- Task: the swivel bearing at the top of a lamp pole. The lamp above turns all round in it by hand.
- Datum: the pole's top end, z = 0.
- Pole: 22 mm outside, reamed to 19.5 mm for 52 mm. A 5.3 mm hole in its back at z = −34 admits an M5 set screw.
- Pin: steel, 12.7 mm, 48 mm long. Its 21 mm shoulder rests at z = +2. A groove 5.4 mm wide, centred at z = −34, takes the screw's tip.
- Loads: 23 N of lamp weight, 27 N m of bending. When the lamp is lifted, the screw holds 106 N.
- No oiling in service.
- Annual quantity 3,000.

A slow hand-turned bearing with no oiling suits brass on steel, and C360 turns and taps easily.

The bore is 12.8 mm, 0.1 mm over the pin, which turns freely without much wobble at the lamp. The bushing is 50 mm long to spread the bending: 6 × 27,000 / (12.7 × 48²) = 5.5 MPa at the ends.

Outside, two lands of 7 mm at 19.53 mm press into the 19.5 mm seat. Between them the body is relieved to 19.3 mm, so less length has to be forced in and the bore is squeezed mainly at the lands. The lower end is tapered to start straight.

A lip 2 mm thick and 21.6 mm across stops on the pole's end and carries the pin's shoulder.

The M5 thread is tapped through the relieved wall, about 3.2 mm of it, which the thin pole could not offer. The screw also keys the bushing against turning.

CAD program (CadQuery, mm):

```python
"""Top bushing."""

import cadquery as cq

POLE_D = 22
BUSH_L, BUSH_LIP, BUSH_LIP_D, BUSH_BORE = 50, 2, 21.6, 12.8
SEAT_D = 19.5
BUSH_D, BUSH_WAIST, BUSH_LAND = SEAT_D + 0.03, 19.3, 7  # a light press fit, on a land at each end
GROOVE_D = 8
GROOVE_Z = -36
SET_D = 5


def turned(*outline):
    """A solid of revolution about z, from (radius, z) corners."""
    return cq.Workplane("XZ").polyline(outline).close().revolve(360, (0, 0, 0), (0, 1, 0))


SET_SCREW = cq.Workplane("XZ", origin=(0, GROOVE_D / 2, GROOVE_Z))  # its tip, from the pin's shoulder


def bushing_seat():
    """The outside from the end up to the lip: lead-in, land, waist and land."""
    end, seat, waist = BUSH_LIP - BUSH_L, BUSH_D / 2, BUSH_WAIST / 2
    low = end + 2 + BUSH_LAND
    return [(seat - 0.6, end), (seat, end + 2), (seat, low), (waist, low + 1), (waist, -BUSH_LAND - 1), (seat, -BUSH_LAND), (seat, 0)]


bore, lip = BUSH_BORE / 2, BUSH_LIP_D / 2
bushing = turned((bore, BUSH_LIP - BUSH_L), *bushing_seat(), (lip, 0), (lip, BUSH_LIP - 0.4), (lip - 0.4, BUSH_LIP), (bore + 0.6, BUSH_LIP), (bore, BUSH_LIP - 0.6))
bushing = bushing.cut(SET_SCREW.circle(SET_D / 2).extrude(-POLE_D).translate((0, 0, BUSH_LIP)))

result = bushing
```
